Two pumps lie against the sloping wall of a spraying drone's tank. One end of each is bolted to a manifold; the motor end needs a support on the wall, or the pump will shake its flange loose. That support is your part.

Origin: the pump's axis, with y pointing away from the tank. The tank's wall is flat here, at y = -42, and is blow-moulded HDPE, 2.6 mm thick; we don't want holes in it. The motor is a cylinder of 50 mm diameter, with 46 mm of free length. A strap comes over it from outside and meets your part at y = 0, with holes for 2.9 mm tapping screws at x = ±30.6, their threads 10 mm long below the strap.

The pump weighs 435 g, and its heavy motor end puts nearly all of that here, under rotor vibration. Pesticide drips on it. 40,000 a year.

With no holes allowed, the saddle has to be welded on, and only HDPE welds soundly to an HDPE tank. It is injection moulded.

HDPE is soft, so the shape helps. A half-round cradle, 3 mm thick and 7.4 mm wide, fits the 50 mm motor. Below it a 3.5 mm web narrows down to the tank, with a rib in the middle. The foot is 32 × 7.4 mm, 237 mm² of weld for a load of about 4 N at rest. If the foot ended right at the wall, whatever melts, about 1 mm, would lower the cradle from the pump's axis by as much. So it is moulded 4 mm thick, to y = -43, and welded down by 1 mm to a stop that leaves the cradle on the axis. The 3 mm that remain keep the melt away from the web.

At each end of the cradle is a boss of 6.2 mm round a 2.3 mm pilot hole, 12 mm deep, so the strap's screws cut their own thread and don't bottom. If the strap landed on the bosses just as the two halves closed to 50 mm, the screws would put no squeeze on the motor, and one slightly under size could rattle. So the saddle's top lies 0.5 mm lower, at y = -0.5, and the strap grips the motor first.

The part is moulded on edge, with draft to both sides of its middle plane. The pilots lie across that direction and are drilled.

CAD program (FreeCAD, mm):

```python
"""Pump saddle. Welded to the sump under a pump's motor: a cradle and a foot on a web, and two screw bosses."""

import math
import FreeCAD as App
import Part
from FreeCAD import Vector

PUMP_OFF = 42
PUMP_MOTOR_D = 50
SADDLE_W = 7.4
SADDLE_SCREW = 30.6
WELD_MELT = 1  # the foot is welded down by this much, to a stop
STRAP_GAP = 0.5  # so that the strap grips the motor before it meets the bosses
Y = Vector(0, 1, 0)
Z = Vector(0, 0, 1)


def tan(degrees):
    return math.tan(math.radians(degrees))


def outline(corners, z):
    """A closed wire through corners (x, y), at height z."""
    points = [Vector(x, y, z) for x, y in corners]
    return Part.makePolygon(points + points[:1])


def inset(corners, by):
    """The same corners, counterclockwise, with every side moved inward."""
    moved = []
    for before, corner, after in zip(corners[-1:] + corners[:-1], corners, corners[1:] + corners[:1]):
        here = Vector(corner[0], corner[1], 0)
        a = (here - Vector(before[0], before[1], 0)).normalize()
        b = (Vector(after[0], after[1], 0) - here).normalize()
        here = here + Z.cross(a + b) * (by / (1 + a.dot(b)))
        moved.append((here.x, here.y))
    return moved


def box(x0, x1, y0, y1):
    return [(x0, y0), (x1, y0), (x1, y1), (x0, y1)]


def about_y(half):
    return half + [(-x, y) for x, y in half[::-1]]


def prism(corners, height, draft):
    """An extrusion to each side of the XY plane that narrows by its draft."""
    end = inset(corners, height * tan(draft))
    return Part.makeLoft([outline(end, -height), outline(corners, 0), outline(end, height)], True, True)


def disc(r_middle, r_end, half):
    """A disc about Z, with one radius at its middle and another at both ends."""
    lower = Part.makeCone(r_end, r_middle, half, Vector(0, 0, -half))
    upper = Part.makeCone(r_middle, r_end, half)
    return lower.fuse(upper)


def hole(at, along, d, depth):
    """A drilled hole, with its drill's point."""
    shank = Part.makeCylinder(d / 2, depth + 1, at - along, along)
    point = Part.makeCone(d / 2, 0, d / 2 / tan(59), at + along * depth, along)
    return shank.fuse(point)


SADDLE_HOLES = [hole(Vector(x, -STRAP_GAP, 0), -Y, 2.3, 12) for x in (-SADDLE_SCREW, SADDLE_SCREW)]

r, half, end = PUMP_MOTOR_D / 2, SADDLE_W / 2, SADDLE_SCREW + 3

web = prism(about_y([(15, 1 - PUMP_OFF), (end - 1, -13), (end - 1, -1)]), 1.75, 0.6)
cradle = disc(r + 3.05, r + 3, half)
bosses = [Part.makeCylinder(3.1, 15, Vector(x, 2, 0), -Y) for x in (-SADDLE_SCREW, SADDLE_SCREW)]
foot = prism(box(-16, 16, -PUMP_OFF - WELD_MELT, 3 - PUMP_OFF), half, 0.6)
rib = prism(box(-1.2, 1.2, 1 - PUMP_OFF, -r), half, 0.6)

saddle = web.multiFuse([cradle, *bosses, foot, rib]).removeSplitter()
saddle = saddle.cut(disc(r, r + 0.06, 5))
saddle = saddle.common(prism(box(-50, 50, -50, -STRAP_GAP), 5, 0.6))
for tool in SADDLE_HOLES:
    saddle = saddle.cut(tool)

result = saddle.removeSplitter()
Part.show(result)
```
